- Insulates the board end of a small four-tooth stator, spaces it from the circuit board and holds the coil ends' two terminals.
- Datum: the core's end face, z = 0, with the board toward +z.
- Core: teeth 2.4 mm wide, yoke radius 4.3, slots out to radius 6.95. It has 0.9 mm holes at (7, -0.35) and (-7, 0.35) when it lies the right way up.
- Slot film, 0.19 mm, ends just below z = 0 and must be shut in.
- Coils build up 1.7 mm over each tooth; a needle winds them through the slots.
- Bearing tube: 6.2 mm, through the middle.
- Board: near face at z = 4.1, 0.8 mm thick, with 1.0 mm holes at radius 4.4, ±45°.
- Terminals: 0.8 mm pins, z = 0.8 to 5.4. Wire is wrapped and soldered on them above the part.
- A magnet turns at radius 8.2.
- 1,000,000 a year; surroundings up to 70 °C, plus the winding's heat.

The part sits between hot copper and steel and is soldered close by, so I mould it in PBT-GF30 V0, round the two knurled pins.

A 0.8 mm plate covers the teeth and closes over the film's ends. An outer cheek, 2.7 mm high, keeps the coils in; at radius 7.7 it clears the magnet by 0.5 mm. On the plate the coils reach 0.8 + 1.7 = 2.5 mm, so a 2.4 mm cheek would be 0.1 mm too low. At 2.7 mm it stands 0.2 mm above them and still leaves 1.4 mm to the board. The inner neck has a 6.4 mm bore, clear of the tube.

Half of the neck rises to z = 4.1 and stands on the board. The other half stops at 2.7, level with the cheek, to keep the coils in on their inner side too. That leaves 1.4 mm of bare pin for wrapping and soldering, enough for two turns of the 0.33 mm wire, which take 0.7 mm. Each pin is held for 1.9 mm in a 1.8 mm lug. The lugs stand at the slots' inner ends, behind the needle's path.

Two 0.8 mm pegs, 1.2 mm long, enter the off-centre holes, so the insulator can't go on square to a core that is upside down: the pegs then enter only if it is turned by 5.7°, visibly off the teeth. Neck, bore and cheek are drafted, and the mould opens along the axis.

The model, in CadQuery:

```python
"""Lower insulator. Half of its neck stands on the board. The other half carries the pins, which stand free of it to be soldered."""

import cadquery as cq
from math import cos, radians, sin, tan

DRAFT = 0.6
SLOPE = tan(radians(DRAFT))
POLES = 4
YOKE_R = 4.3
SHOE_R = 6.95
TOOTH_W = 2.4
INDEX_AT = (7, 0.35)
INDEX_PEG_D = 0.8
INDEX_PEG_L = 1.2
LINER = 0.19
LINER_OPENING = 2.4
END_PLATE, NECK_BORE, NECK_H, CHEEK_R, CHEEK_H = 0.8, 6.4, 4.1, 7.7, 2.7  # the cheek stands 0.2 above the coils
PIN_D, PIN_L, PIN_R, PIN_CHAMFER, PIN_FLOOR, LUG_D = 0.8, 4.6, 4.4, 0.1, 0.8, 1.8
SLOT_ANGLE = 180 / POLES
PIN_ANGLES = (-SLOT_ANGLE, SLOT_ANGLE)
COIL_R = (YOKE_R + LINER, SHOE_R - LINER)
COIL_MID = sum(COIL_R) / 2
COIL_W = TOOTH_W + 2 * LINER


def polar(r, angle):
    return r * cos(radians(angle)), r * sin(radians(angle))


def revolved(*points):
    """The solid swept by an (r, z) outline about z."""
    return cq.Workplane("XZ").polyline(points).close().revolve(360, (0, 0, 0), (0, 1, 0))


def coil_room():
    """The room between an insulator's neck and cheeks, over and beside its teeth."""
    (inner, outer), lean = COIL_R, SLOPE * NECK_H
    openings = (
        cq.Workplane("XY")
        .polarArray(SHOE_R, SLOT_ANGLE, 360, POLES)
        .rect(3, LINER_OPENING)
        .extrude(NECK_H, taper=-DRAFT)
    )
    return (
        revolved((inner, 0), (outer, 0), (outer + lean, NECK_H), (inner - lean, NECK_H))
        .cut(cq.Workplane("XY").box(2 * SHOE_R, COIL_W, 2 * END_PLATE))
        .cut(cq.Workplane("XY").box(COIL_W, 2 * SHOE_R, 2 * END_PLATE))
        .union(openings)
    )


def insulator(neck_h, hand):
    """z = 0 lies on the stack and shuts the liners in; two pegs reach down into opposite index holes."""
    body = revolved((NECK_BORE / 2, 0), (CHEEK_R, 0), (CHEEK_R - 0.05, CHEEK_H), (COIL_MID, CHEEK_H), (COIL_MID - 0.1, neck_h),
                    (NECK_BORE / 2 + 0.1, neck_h)).cut(coil_room())
    x, y = INDEX_AT[0], hand * INDEX_AT[1]
    peg = cq.Solid.makeCone(INDEX_PEG_D / 2 - 0.02, INDEX_PEG_D / 2, INDEX_PEG_L, cq.Vector(0, 0, -INDEX_PEG_L))
    pegs = cq.Workplane("XY").pushPoints([(x, y), (-x, -y)]).eachpoint(lambda loc: peg.moved(loc))
    return body.union(pegs)


def make_terminal_pin():
    """Knurled at z = 0, where the insulator holds it."""
    return cq.Workplane("XY").circle(PIN_D / 2).extrude(PIN_L).edges("%CIRCLE").chamfer(PIN_CHAMFER)


pin_points = [polar(PIN_R, angle) for angle in PIN_ANGLES]

part = (
    insulator(NECK_H, -1)
    .cut(
        cq.Workplane("XY", origin=(0, 0, CHEEK_H))
        .box(CHEEK_R, 2 * CHEEK_R, NECK_H, centered=(False, True, False))
    )
    .union(cq.Workplane("XY").pushPoints(pin_points).circle(LUG_D / 2).extrude(CHEEK_H))
)
for x, y in pin_points:
    part = part.cut(make_terminal_pin().translate((x, y, PIN_FLOOR)))

result = part
```
